Our robot's tool face and our small gripper have different bolt patterns. Design the piece between them. Heights count from the tool face, along its axis.

The tool face has a 25 mm recess 5 deep, four M6 threads 9 deep on a 40 mm circle at 0°, 90°, 180° and 270°, and a 6 H7 hole 7 deep at 135° on that circle. The head is 50 mm in diameter.

The gripper's air cylinder is 36 mm square, with a 9 mm recess 2 deep in its foot. Two long M4 screws come down through it at (−12.75, −12.75) and (12.75, 12.75), and reach 7 mm past the guard plate. A 4 mm locating hole, 6 deep, is at (12.75, −12.75). The 3 mm guard plate, with a 9.5 mm centre hole and 4.5 mm holes for the two screws and the locating pin, lies under the cylinder; its underside must be at height 15.

The gripper loads the joint with up to 5 N m of bending. It must return to the same place after removal. Build rate: 300 a year.

Spigots on both ends and a square body suit milling from a 6061-T6 block in two set-ups. Aluminium keeps weight off the robot's last joint, and 5 N m is little for it.

The foot is a 50 mm disc, 5 mm thick, with a 4 mm spigot for the recess. Four 6.6 mm holes take the M6 screws. Above it stands a 36 mm square block, flush with the cylinder. Round each M6 head the block is cut away by a 14 mm scallop, so the screws go in beside it and the gripper's bolts keep full depth: M4 threads 9 mm deep.

The upper spigot is 9 mm across and 4.8 mm high. It passes the guard plate and enters the cylinder by 1.8 mm, just short of the recess's floor.

A spigot alone doesn't fix the angle, so each side also has a pin hole, reamed for a press fit: 6 mm below, 4 mm above. Both pins stay in the adapter when it comes off, and the tool face stays clean.

The model, in build123d:

```python
"""Tool adapter. The tool face, height 0 in the brief, is at z = 95 here; +z points toward the gripper."""

import math
from typing import NamedTuple
from build123d import *

FLANGE_OUT = 95
PITCH = {2.5: 0.45, 3: 0.5, 4: 0.7, 5: 0.8, 6: 1, 8: 1.25, 10: 1.5, 12: 1.75}
CLEAR = {3: 3.4, 4: 4.5, 5: 5.5, 6: 6.6, 8: 9, 10: 11}
HEAD = {3: 5.5, 4: 7, 5: 8.5, 6: 10, 8: 13, 10: 16}
SLIP = 0.04  # play of a pilot, taken off the spigot
TIGHT = 0.02  # a pressed pin's or ring's hole is so much under
LINK_DIAMOND, CYLINDER_DIAMOND = (5.98, 1, 4, 8), (3.98, 0.8, 2.8, 6)  # head, land, waist, collar: beside a pilot or a second dowel, a pin's head is relieved, so that their distance may scatter
PIN_RECESS = 1.2
FLANGE = 50
FLANGE_RECESS = (25, 5)
FLANGE_CIRCLE = 40
FLANGE_DOWEL = 6
FLANGE_DOWEL_ANGLE = 135
TOOL_DOWEL = 12  # long; half of it is pressed into the adapter, and comes away with the tool from the flange's 6 H7 hole
ADAPTER_FOOT = 100
ADAPTER_TOP = 110
ADAPTER_SCALLOP = 14
TAB_THICK = 3
CYLINDER = 36
CYLINDER_HOLES = 25.5
CYLINDER_RECESS = (9, 2)
CYLINDER_DOWEL = (4, 16)


def point(way, level, pair):
    """The point at that level on the axis of way; pair gives the other two coordinates."""
    xyz = list(pair)
    xyz.insert("XYZ".index(way[-1]), level)
    return Vector(*xyz)


def direction(way):
    return point(way, -1 if way[0] == "-" else 1, (0, 0))


def at(way, level, pair=(0, 0), spin=0):
    """A place whose z points that way."""
    return Plane(point(way, level, pair), x_dir=(0, 1, 0) if way[-1] == "X" else (1, 0, 0), z_dir=direction(way)).location * Rot(0, 0, spin)


def polar(radius, angle, centre=(0, 0)):
    return centre[0] + radius * math.cos(math.radians(angle)), centre[1] + radius * math.sin(math.radians(angle))


def circle_of(diameter, count, start=0, centre=(0, 0)):
    return [polar(diameter / 2, start + 360 * k / count, centre) for k in range(count)]


def corners(width, height, centre=(0, 0)):
    return [(centre[0] + i * width / 2, centre[1] + j * height / 2) for i, j in ((-1, -1), (1, -1), (1, 1), (-1, 1))]


def outline(*points, radius=0):
    """A polygon; a third number on a point rounds that corner."""
    with BuildSketch() as sketch:
        turn = sum(a[0] * b[1] - a[1] * b[0] for a, b in zip(points, points[1:] + points[:1]))
        Polygon(*[p[:2] for p in points[::1 if turn > 0 else -1]], align=None)
        for p in points:
            if r := p[2] if len(p) > 2 else radius:
                fillet(sketch.vertices().sort_by_distance((*p[:2], 0))[0], r)
    return sketch.face()


def oblong(u0, u1, v0, v1, radius=0):
    return outline((u0, v0), (u1, v0), (u1, v1), (u0, v1), radius=radius)


def laid(axis, level, face):
    return {"X": Plane.YZ.offset(level), "Y": Plane.XZ.offset(-level), "Z": Plane.XY.offset(level)}[axis].location * face


def slab(axis, start, end, face, mode=Mode.ADD, draft=0, rounds=0):
    """Extrudes a face along an axis from start to end; it narrows by draft, and rounds is the radius of its far rim."""
    face = laid(axis, start, face)
    way = direction(axis) * math.copysign(1, end - start)
    face = face if face.normal_at().dot(way) > 0 else -face
    solid = Solid.extrude_taper(face, way * abs(end - start), draft) if draft else Solid.extrude(face, way * abs(end - start))
    add(solid.fillet(rounds, solid.faces().sort_by(Axis((0, 0, 0), way))[-1].edges()) if rounds else solid, mode=mode)


def chamfered(profile):
    """A closed profile of (diameter, z) as (radius, z); a third number on a point chamfers that corner."""
    flat, out = [Vector(p[0] / 2, p[1]) for p in profile], []
    for k, p in enumerate(profile):
        out += [flat[k] + (flat[j % len(flat)] - flat[k]).normalized() * p[2] for j in (k - 1, k + 1)] if len(p) > 2 else [flat[k]]
    return [(v.X, v.Y) for v in out]


def turn(profile, place=Location(), mode=Mode.ADD):
    """Revolves a closed profile of (diameter, z) about the z of place."""
    add(place * Solid.revolve(laid("Y", 0, outline(*chamfered(profile))), 360, Axis.Z), mode=mode)


class Holes(NamedTuple):
    """A pattern of holes in a face that looks that way."""
    name: str
    way: str
    level: float
    spots: list
    d: float
    depth: float
    kind: str = "drill"
    through: bool = False
    sunk: tuple = ()  # diameter and depth of a counterbore
    pitch: float = 0

    def places(self, lift=0):
        return [at(self.way, self.level, p) * Pos(0, 0, lift - (self.sunk[1] if self.sunk else 0)) for p in self.spots]


def tapped(name, way, level, spots, m, depth, through=False, pitch=0):
    return Holes(name, way, level, spots, m, depth, "tap", through, (), pitch or PITCH[m])


def clear(name, way, level, spots, m, depth, sunk=0):
    return Holes(name, way, level, spots, CLEAR[m], depth, "drill", True, (HEAD[m] + 1, sunk) if sunk else ())


def reamed(name, way, level, spots, d, depth, through=False):
    return Holes(name, way, level, spots, d, depth, "ream", through)


def collared(holes, diamond=LINK_DIAMOND):
    """The same holes with the counterbore for a diamond pin's collar."""
    return holes._replace(sunk=(diamond[3] + 0.5, PIN_RECESS))


def run_out(holes):
    """How much deeper than its thread or reamed length a blind hole is drilled."""
    return {"tap": 3 * holes.pitch, "ream": 1.5}.get(holes.kind, 0)


def drill(*patterns):
    for h in patterns:
        with Locations(*[at(h.way, h.level, p) for p in h.spots]):
            top = (Align.CENTER, Align.CENTER, Align.MAX)
            core, deep = h.d - (h.pitch or 0.2 * (h.kind == "ream")), h.depth + run_out(h)
            tip = [(h.d, -h.depth), (0, -h.depth)] if h.through else [(h.d, -h.depth)] * (core < h.d) + [(core, -h.depth)] * (core < h.d) + [(core, -deep), (0, -deep - 0.18 * core)]
            mouth = [(h.sunk[0], 0), (h.sunk[0], -h.sunk[1]), (h.d, -h.sunk[1])] if h.sunk else [(h.d, 0)]
            turn([(0, 0), *mouth, *tip], mode=Mode.SUBTRACT)


def pierced(face, *holes):
    """A flat face with round holes, each (diameter, spots)."""
    with BuildSketch() as flat:
        add(face)
        for d, spots in holes:
            with Locations(*spots):
                Circle(d / 2, mode=Mode.SUBTRACT)
    return flat.face()


TOOL_SPOTS, DOWEL_SPOT = circle_of(FLANGE_CIRCLE, 4), polar(FLANGE_CIRCLE / 2, FLANGE_DOWEL_ANGLE)
CYLINDER_SPOTS, UNIT_SPOTS = (corners(CYLINDER_HOLES, CYLINDER_HOLES)[k::2] for k in (0, 1))
CYLINDER_FOOT = ADAPTER_TOP + TAB_THICK
SPIGOT_TOP = CYLINDER_FOOT + CYLINDER_RECESS[1] - 0.2
ADAPTER_BOLTS = clear("tool screws", "+Z", ADAPTER_FOOT, TOOL_SPOTS, 6, ADAPTER_FOOT - FLANGE_OUT)
ADAPTER_HOLES = [ADAPTER_BOLTS, tapped("cylinder screws", "+Z", ADAPTER_TOP, CYLINDER_SPOTS, 4, 9), reamed("dowel", "-Z", FLANGE_OUT, [DOWEL_SPOT], FLANGE_DOWEL - TIGHT, TOOL_DOWEL / 2),
                 collared(reamed("cylinder's dowel", "+Z", ADAPTER_TOP, UNIT_SPOTS[:1], CYLINDER_DOWEL[0] - TIGHT, CYLINDER_DOWEL[1] / 2), CYLINDER_DIAMOND)]


def adapter_plan():
    """As wide as the cylinder, with a scallop round each bolt's head."""
    return pierced(oblong(-CYLINDER / 2, CYLINDER / 2, -CYLINDER / 2, CYLINDER / 2, 2), (ADAPTER_SCALLOP, TOOL_SPOTS))


with BuildPart() as adapter:
    slab("Z", ADAPTER_FOOT, ADAPTER_TOP, adapter_plan())
    turn([(0, FLANGE_OUT - 4), (FLANGE_RECESS[0] - SLIP, FLANGE_OUT - 4, 0.5), (FLANGE_RECESS[0] - SLIP, FLANGE_OUT), (FLANGE, FLANGE_OUT), (FLANGE, ADAPTER_FOOT), (0, ADAPTER_FOOT)])
    turn([(0, ADAPTER_TOP), (CYLINDER_RECESS[0] - SLIP, ADAPTER_TOP), (CYLINDER_RECESS[0] - SLIP, SPIGOT_TOP, 0.5), (0, SPIGOT_TOP)])
    drill(*ADAPTER_HOLES)

result = adapter.part
```
